On top of a stand-on tractor's tower sits a lid that is also the dashboard and the upper hold of the steering column. Its top is 1,020 mm above the floor; distances are from the column's axis. The column's tube is 57 mm in diameter. A front cover closes against 11 mm rubber buffers on the lid's front, 48 mm ahead, and its lock's cam turns in at the centre. The cover's top edge runs 11 to 13 mm outside the lid's, 986 mm high, with a tab up to 1,020 mm for the lock. The tower's flanks are 140 mm from the centreline at the top and widen 0.135 mm per mm downward; each offers two M6 threads, 83 and 147 mm behind, 973 and 930 mm high. The tower's back is 173 mm behind at 932 mm high. Two 22 mm panel controls face the driver. A haul on the handlebar brings 790 N rearward. Spray falls on it; 60 a year.

The lid must shed water, face its controls toward the driver and hold a tube, so I fold one piece of 3 mm S235 and weld an eave of 2 mm S235 along its front. A flat top reaches 44 mm behind the column. From there a dash falls at 34° to the tower's back, with both 22.3 mm control holes about halfway down it.

Lips 32 to 34 mm deep turn down round the edges. Beside and behind the dash they overlap the tower, so water drips off outside there. Ahead of the dash they end 2 mm above the front cover's edge and 11 to 13 mm inside it, so lips alone would let what runs forward drip into the tower. The eave along the front and slanted edges prevents that. It reaches out 20 mm, at least 7 mm past the cover's edge, and rises 8.5 mm above the top, so what falls on it runs back and leaves over the dash. The cover swings up from a hinge at its foot, and its tab comes in up to 3 mm above the lid's top: a flat eave would catch it, but under this one it passes with 3 mm to spare. Beside the tab, spray that slants by more than about 15° from upright still gets in under the eave. The lips also stiffen the sheet, and the side lips carry four 6.6 mm screw holes. The 790 N pull at the top, 68 mm above the middle of the four M6 screws. Each screw takes about 200 N as its share and 350 N from the tilt; together that makes about 490 N on each of the front two. It presses the 3 mm lip with 27 N/mm², which is little for S235. Where the lips meet at corners, the bends stop short and the seams are welded.

The column's hole is 57.2 mm, a close fit for welding the tube in. A 24 mm wide notch in the front lip lets the lock's cam pass. It is cut after folding and ends 4 mm below the top's surface, so no water falls through it. The eave's seam is welded tight and ground flush, and its free edge is filed round, as hands reach past it to the lock. The powder coat comes last.

The part in build123d (millimetres):

```python
"""Tower cap. The origin is on the floor under the tractor's nose: x runs to its left, y rearward, z up. The column's axis is at y = 285."""

import math
from build123d import *

X = Vector(1, 0, 0)
Z = Vector(0, 0, 1)
SIDES = (1, -1)  # left, right
SHEET = 3
CLEAR = {3: 3.4, 4: 4.5, 5: 5.5, 6: 6.6, 8: 9, 10: 11, 12: 13.5}  # clearance holes
TOWER_X, TOWER_Y = 195, 410
CREASE_Z = 611
CAP_Z = 1020
FLANK_LEAN, BACK_LEAN = 0.135, 0.15  # slopes above the crease
CAP_X, CAP_Y, CAP_LIP_Z = 56, 237, 988
EAVE_T, EAVE = 2, ((-5, -0.5), (20, 8.5))  # thickness; its root and its free edge, each so far out and up from the lid's edge
DASH_Y, DASH_Z, DASH_BAND = 329, 932, 34
CAP_SCREW_Y, CAP_SCREW_DROP = (368, 432), 21
START_BUTTON_X, KEY_SWITCH_X, PANEL_HOLE = 70, -70, 22.3  # 22 mm panel controls
SWITCH_DOWN = 80  # down the dash from its upper edge
TILLER_Y = 285
TUBE_D = 57


def spot(at, way=Z, x=None):
    """The place at a point whose z axis points that way."""
    return Location(Plane(origin=Vector(at), x_dir=x, z_dir=Vector(way)))


def both_sides(half):
    """A symmetric outline from its left half."""
    return [*half, *((-p[0], *p[1:]) for p in reversed(half))]


def handed(points, side):
    return [(side * p[0], *p[1:]) for p in points]


def pierce(places, d, depth):
    """Holes that go in at each place, against its z axis."""
    with Locations(*places):
        Cylinder(d / 2, depth, align=(Align.CENTER, Align.CENTER, Align.MAX), mode=Mode.SUBTRACT)


def block(xs, ys, zs, mode=Mode.ADD):
    with Locations(tuple(sum(span) / 2 for span in (xs, ys, zs))):
        Box(*(abs(b - a) for a, b in (xs, ys, zs)), mode=mode)


def folded(thick, outward, *outlines, radius=None, gap=0.2, relief=0):  # seams are welded shut and ground flush, but drawn open
    """Sheet metal from its panels' outlines on the outer mould line; the first panel faces outward.
    Each further panel is a flange on the first earlier one that shares an edge; other shared edges are seams.
    relief: how far a bend stops short where it meets another."""
    radius = radius or thick
    panels = [[Vector(p) for p in outline] for outline in outlines]
    edges = lambda panel: list(zip(panel, panel[1:] + panel[:1]))
    normal = lambda panel: sum((a.cross(b) for a, b in edges(panel)), Vector()).normalized()

    def shared(one, other):
        for i, (a, b) in enumerate(edges(one)):
            way = (b - a).normalized()
            for j, (c, d) in enumerate(edges(other)):
                low, high = sorted(((c - a).dot(way), (d - a).dot(way)))
                if all((p - a).cross(way).length < 0.01 for p in (c, d)) and min(high, (b - a).length) - max(low, 0) > 1:
                    return i, j, (d - c).dot(way) > 0

    if normal(panels[0]).dot(Vector(outward)) < 0:
        panels[0].reverse()
    setback, bends = [[0] * len(panel) for panel in panels], []
    for k in range(1, len(panels)):
        neighbours = [n for n in range(k) if shared(panels[n], panels[k])]
        if shared(panels[neighbours[0]], panels[k])[2]:
            panels[k].reverse()
        for n in neighbours:
            i, j, _ = shared(panels[n], panels[k])
            up, turned_up = normal(panels[n]), normal(panels[k])
            a, b = edges(panels[n])[i]
            convex, angle = up.cross(turned_up).dot(b - a) > 0, up.get_angle(turned_up)
            slope = math.tan(math.radians(angle) / 2)
            setback[n][i] = setback[k][j] = (radius + thick * convex) * slope if n == neighbours[0] else thick * convex * slope + gap
            if n == neighbours[0]:
                bends.append((n, i, k, j, up, up.cross(turned_up).normalized(), angle, convex))
    flats, solids = [], []
    for panel, back in zip(panels, setback):
        up = normal(panel)
        inward = [up.cross((b - a).normalized()) for a, b in edges(panel)]
        cosines = [inward[i - 1].dot(inward[i]) for i in range(len(panel))]
        flats.append([p + (inward[i - 1] * (back[i - 1] - back[i] * c) + inward[i] * (back[i] - back[i - 1] * c)) / (1 - c * c) for i, (p, c) in enumerate(zip(panel, cosines))])
        solids.append(Solid.extrude(Face(Wire.make_polygon(flats[-1])), up * -thick))
    for n, i, k, j, up, way, angle, convex in bends:
        start = flats[n][i]
        ends = sorted((p - start).dot(way) for p in (*edges(flats[n])[i], *edges(flats[k])[j]))
        met = [p for other in bends if other[:2] != (n, i) for p in edges(panels[other[2]])[other[3]]]
        short = [relief * any((p - q).length < 0.01 for q in met) for p in sorted(edges(panels[k])[j], key=way.dot)]
        a, b = start + way * (ends[1] + short[0]), start + way * (ends[2] - short[1])
        section = Face(Wire.make_polygon([a, b, b - up * thick, a - up * thick]))
        solids.append(Solid.revolve(section, angle, Axis(a + up * (-radius - thick if convex else radius), way)))
    return solids[0].fuse(*solids[1:], tol=1e-5).clean()


def flank(y, z, out=0):
    """A point on the tower's left flank, or so far outside it."""
    return (TOWER_X + out * math.hypot(1, FLANK_LEAN) - FLANK_LEAN * max(z - CREASE_Z, 0), y, z)


def tower_back_y(z, out=0):
    return TOWER_Y + out * math.hypot(1, BACK_LEAN) + BACK_LEAN * (z - CREASE_Z)


def dash_z(y):
    return CAP_Z + (DASH_Z - CAP_Z) * (y - DASH_Y) / (tower_back_y(DASH_Z, SHEET) - DASH_Y)


def on(plane, u, v, w=0, flip=False):
    """A place on a plane, square to it."""
    return plane.location * Location((u, v, w), (180 * flip, 0, 0))


DASH = Plane((0, DASH_Y, CAP_Z), -X, (0, CAP_Z - dash_z(DASH_Y + 1), 1))


def cap_screws(out=SHEET):
    return [spot(handed([flank(y, dash_z(y) - CAP_SCREW_DROP)], s)[0], (s, 0, FLANK_LEAN)) * Location((0, 0, out)) for s in SIDES for y in CAP_SCREW_Y]


nose, brow = Vector(CAP_X, CAP_Y, CAP_Z), Vector(flank(DASH_Y, CAP_Z, SHEET))
chin = Vector(flank(0, CAP_LIP_Z, SHEET))
chin.Y = CAP_Y + (chin.X - CAP_X) * (DASH_Y - CAP_Y) / (brow.X - CAP_X)
nose, brow, chin, nose_low = tuple(nose), tuple(brow), tuple(chin), (CAP_X, CAP_Y, CAP_LIP_Z)
tail, tail_low = (flank(tower_back_y(DASH_Z, SHEET), z, SHEET) for z in (DASH_Z, DASH_Z - DASH_BAND))
corner, lip = [nose, brow, chin, nose_low], [brow, tail, tail_low, chin]
slant = math.atan2(DASH_Y - CAP_Y, brow[0] - CAP_X)
eave_nose = [(CAP_X + out * math.tan(slant / 2), CAP_Y - out, CAP_Z + rise) for out, rise in EAVE]
eave_brow = [(brow[0] + out * math.sin(slant), DASH_Y - out * math.cos(slant), CAP_Z + rise) for out, rise in EAVE]
eave = [*eave_nose, *reversed(eave_brow)]
with BuildPart() as cap:
    add(folded(SHEET, Z, both_sides([nose, brow]), both_sides([brow, tail]), both_sides([nose, nose_low]), corner, handed(corner, -1),
               lip, handed(lip, -1), both_sides([tail, tail_low]), relief=SHEET))
    block((-12, 12), (CAP_Y - 1, CAP_Y + 11), (CAP_LIP_Z, CAP_Z - 4), Mode.SUBTRACT)  # the lock passes here, under a whole top
    add(folded(EAVE_T, Z, both_sides(eave_nose), eave, handed(eave, -1)))  # welded on; it rises outward, so that the cover's tab swings in under it
    pierce([spot((0, TILLER_Y, CAP_Z))], TUBE_D + 0.2, SHEET)
    pierce(cap_screws(), CLEAR[6], SHEET)
    pierce([on(DASH, -x, -SWITCH_DOWN) for x in (START_BUTTON_X, KEY_SWITCH_X)], PANEL_HOLE, SHEET)

result = cap.part
```
